- Base for the mechanism in a prosthetic palm; 30 a year, dry.
- Datum: forearm axis at the wrist; (x to the elbow, z to the thumb), mm.
- M2.5 screws pass through into finger brackets at (-87.5, 26.85), (-92.5, 5.85), (-88.5, -15.15), (-83.5, -36.15); a post at (-82, -0.6); the thumb bracket at (-53, 17.5), (-53, 26).
- 2 mm dowels stand at (-73.8, 27.6), (-78.8, 6.6), (-74.8, -14.4), (-70.2, -35.4).
- M2.5 palm screws end here: (-60, -23), (-29, -17), (-43, -11), (-39, -25).
- M2 switch screws, to be set ±0.6: (-27.4 ± 3.25, -9.7), (-31.4 ± 3.25, 10.1).
- M2 board screws end at (-47.7, 19.5), (-30.6, 19.5).
- A carriage passes through at z -4.6 to 5, from x = -47.5 to the wrist. The foot of its arm slides on the plate's bracket side, from x = -73.4 to -50.7.
- Palm cavity: 83 mm wide at the knuckles, 60 at x = -20.
- Its front wall stands at x = -91.1, -96.1, -92.1 and -87.1, from index to little finger, with steps at z = 19.5, -1.5 and -22.5.
- On its way in the plate passes two lugs, which reach back to x = -88.8 at z 16.5 to 22.5 and to x = -84.8 at z -25.5 to -19.5. A pad's lead passes at (-90, -3).
- Load: 340 N in plane at each bracket.

All the neighbours fasten square to one plane, so a flat plate carries them. I cut it by laser from 7075-T6 and finish its 21 holes in a jig, which also holds the dowels' places.

The thickness is 3 mm. The in-plane load hardly matters: four brackets push with 1,360 N in all. Beside the slot only the little finger's side has palm screws, so the 16 mm that the window leaves there may carry it alone: about 28 MPa, and under 100 MPa with the bending, where 7075-T6 yields at about 500. The threads decide it: 3 mm gives the M2.5 screws nearly seven turns.

- Seven plain holes are 2.7 mm.
- The dowel holes are 1.98 mm, for a press fit.
- The four switch holes are 3.2 mm, so that M2 screws can shift 0.6 mm each way.

A slot open toward the wrist, from z = -5.2 to 5.6, lets the carriage through with 0.6 mm a side. Three windows take out metal that carries little. The outline stays within 76 x 72 mm, and its corners are rounded by 1 mm.

CAD program (build123d, mm):

```python
"""Frame plate. X is the hand's x, and Y is the hand's z. Z points to the palm side; its zero is the face that carries the finger brackets, 2.3 mm to the palm side of the forearm's axis."""

import cmath
import math
from collections import namedtuple
from build123d import *

Z = Vector(0, 0, 1)
PRESS = 0.02
PLAY = 0.1
SCREW = 2.5
SCREW_CLEAR = 2.7
PITCH = {2: 0.4, 2.5: 0.45, 3: 0.5, 4: 0.7, 6: 1}
Finger = namedtuple("Finger", "x y z length bend most")
FINGERS = {"index": Finger(-104, 5, 30, 51, 78, 86), "middle": Finger(-109, 5, 9, 51, 81, 86),
           "ring": Finger(-105, 5, -12, 51, 87, 90), "little": Finger(-100, 2, -33, 38, 85, 90)}
REST_BEND, FULL_BEND = 4, 90  # the limit switch ends the opening 0.3 mm short of the stops; index and middle finger end earlier, on the thumb's root
LINK_PIN = 2
CRANK = (6.5, 45)  # radius and angle of the pin that the drive link pulls
DRIVE_LINK = 17
CRANK_EYE = 2.1
THUMB_CENTRE = (-53, -23, 17)
PALM_SCREWS = [(-60, -23), (-29, -17), (-43, -11), (-39, -25)]  # into the frame plate; the last two also hold the thumb guide
THUMB_SCREWS = (17.5, 26)
FRAME_T = 3
ROD_Y = 1
ROD_Z = 2.3
SEAT_X = 20
SHANK_SCREW = (16.5, -3.15)
KEY_Z = -2.4
KEY_BACK = 2.2
SEAT_SIZE = (6, 6.4, 6.4)
ROCKER_SKEW = 2.5
BAR_ARM = 21
BAR_SKEW = 2
BAR_Z = 0.8
NUT_X = (-47.5, -32.3)
NUT_Z = (-4.6, 5)
POST_X = (-86, -78)
POST_Z = (-4.6, 3.4)
SWITCH_HOLES = (6.5, 5)
SWITCH_BUTTON = 2
BUTTON_TRIP = 0.5
BUTTON_RELEASE = 0.6
BUTTON_NOSE = 0.7
SWITCH_SETTING = 0.6
CAM_ANGLE = 30
CAM_DEPTH = 1.3
PAD_BOARD_AT = (-35, 22.5)
PAD_BOARD_HOLES = [(-12.7, 3), (4.4, 3)]
FRAME_OUTLINE = [(-90.7, 30.5), (-90.7, 23.6), (-88.2, 23), (-88.2, 16), (-95.7, 14), (-95.7, 2.5), (-88, 0), (-88, -6), (-91.7, -8), (-91.7, -18.4), (-84.2, -19), (-84.2, -26), (-86.7, -27), (-86.7, -38.9),
                 (-83.5, -38.7), (-78, -37.5), (-67.5, -38.8), (-64, -33.5), (-50, -33.5), (-35, -28.5), (-20.5, -15), (-20.5, -5.2), (-50, -5.2), (-50, 5.6), (-20.5, 5.6), (-20.5, 21), (-46, 26), (-49, 29),
                 (-55, 33), (-72, 33), (-77, 30.5)]
FRAME_WINDOWS = [((-73, -22), (14, 8)), ((-70, 19.5), (23, 8)), ((-49.5, -22), (9, 11))]  # middle and size


def polar(radius, angle):
    point = cmath.rect(radius, math.radians(angle))
    return point.real, point.imag


def rod_reach(finger, bend):
    """How far behind the knuckle the pin of the pull rod stands."""
    a, b = polar(CRANK[0], CRANK[1] + bend)
    return -a + math.sqrt(DRIVE_LINK ** 2 - (ROD_Y - finger.y + b) ** 2)


def levers(angles):
    """For four knuckle bends: x of the balance bar's pivot, its tilt, and (x, z, tilt) of each rocker."""
    pins = [complex(f.x + rod_reach(f, a) + SEAT_X + SEAT_SIZE[0] / 2, f.z + ROD_Z) for f, a in zip(FINGERS.values(), angles)]
    ends, tilt, rockers = [complex(-BAR_SKEW, BAR_ARM), complex(BAR_SKEW, -BAR_ARM)], 0, []
    for _ in range(30):
        rockers = []
        for end, outer, inner, side in ((ends[0], pins[0], pins[1], 1), (ends[1], pins[3], pins[2], -1)):
            turn = cmath.phase(outer - inner) - side * math.acos(2 * ROCKER_SKEW / abs(outer - inner))
            z, middle = BAR_Z + (end * cmath.rect(1, tilt)).imag, (outer + inner) / 2
            rockers.append((middle.real - (z - middle.imag) * math.tan(turn), z, math.degrees(turn)))
        tilt = cmath.phase(complex(rockers[0][0] - rockers[1][0], rockers[0][1] - rockers[1][1]) / (ends[0] - ends[1]))
    return (rockers[0][0] + rockers[1][0]) / 2, math.degrees(tilt), rockers


BAR_X = levers([REST_BEND] * 4)[0]
BAR_NOW, BAR_TILT, ROCKERS = levers([f.bend for f in FINGERS.values()])
TRAVEL = BAR_NOW - BAR_X  # of the carriage, from the open hand to the fist
Bore = namedtuple("Bore", "at way d depth kind sink", defaults=("drill", 0))  # kind: drill, ream, tap or flat; sink: a countersink's diameter


def rod(at, way, d, length):
    return Solid.make_cylinder(d / 2, length, Plane(at, z_dir=way))


def drill(bores):
    """Cuts holes; a tapped one is drilled three and a half pitches deeper than its thread."""
    tools = []
    for b in bores:
        at, way = Vector(b.at), Vector(b.way).normalized()
        tools.append(rod(at, way, b.d, b.depth))
        if b.kind == "tap":
            tools.append(rod(at, way, b.d - PITCH[b.d], b.depth + 3.5 * PITCH[b.d]))
        if b.sink:
            tools.append(Solid.make_cone(b.sink / 2 + 1, b.d / 2 - 0.2, (b.sink - b.d) / 2 + 1.2, Plane(at - way, z_dir=way)))
    add(tools, mode=Mode.SUBTRACT)


def guide_span(finger):
    """The rod's guide ends the finger's travel both ways."""
    return rod_reach(finger, FULL_BEND) + CRANK_EYE, rod_reach(finger, 0) + SEAT_X


def button_x(stand):
    """Where, with the hand open, a switch button that stands so far out of its case touches its ramp on the nut's rear edge."""
    slope = math.radians(CAM_ANGLE)
    return NUT_X[1] + PLAY - (CAM_DEPTH + PLAY - stand - BUTTON_NOSE * (1 / math.cos(slope) - 1)) / math.tan(slope)


POST_SCREW = (sum(POST_X) / 2, sum(POST_Z) / 2)
BRACKET_SCREWS = [(f.x + SHANK_SCREW[0], f.z + SHANK_SCREW[1]) for f in FINGERS.values()]
SWITCH_PLACES = [(button_x(BUTTON_TRIP) + TRAVEL - SWITCH_BUTTON, NUT_Z[0] - PLAY, -1), (button_x(BUTTON_RELEASE) + SWITCH_BUTTON, NUT_Z[1] + PLAY, 1)]
SWITCH_SCREWS = [(x + end * SWITCH_HOLES[0] / 2, z + side * SWITCH_HOLES[1]) for x, z, side in SWITCH_PLACES for end in (1, -1)]
PAD_BOARD_SCREWS = [(PAD_BOARD_AT[0] + x, PAD_BOARD_AT[1] - y) for x, y in PAD_BOARD_HOLES]
BRACKET_KEYS = [(f.x + guide_span(f)[1] - KEY_BACK, f.z + KEY_Z) for f in FINGERS.values()]


def plate_holes(places, d, kind="drill"):
    return [Bore((x, z, FRAME_T), -Z, d, FRAME_T + 1, kind) for x, z in places]


FRAME_HOLES = [*plate_holes([*BRACKET_SCREWS, POST_SCREW, *((THUMB_CENTRE[0], z) for z in THUMB_SCREWS)], SCREW_CLEAR), *plate_holes(PALM_SCREWS, SCREW, "tap"),
               *plate_holes(BRACKET_KEYS, LINK_PIN - PRESS, "ream"), *plate_holes(SWITCH_SCREWS, 2 + 2 * SWITCH_SETTING), *plate_holes(PAD_BOARD_SCREWS, 2, "tap")]

with BuildPart() as plate:
    with BuildSketch() as outline:
        Polygon(*FRAME_OUTLINE, align=None)
        fillet(outline.vertices(), 1)
        for middle, size in FRAME_WINDOWS:
            with Locations(middle):
                RectangleRounded(*size, 2.5, mode=Mode.SUBTRACT)
    extrude(amount=FRAME_T, dir=Z)
    drill(FRAME_HOLES)

result = plate.part
```
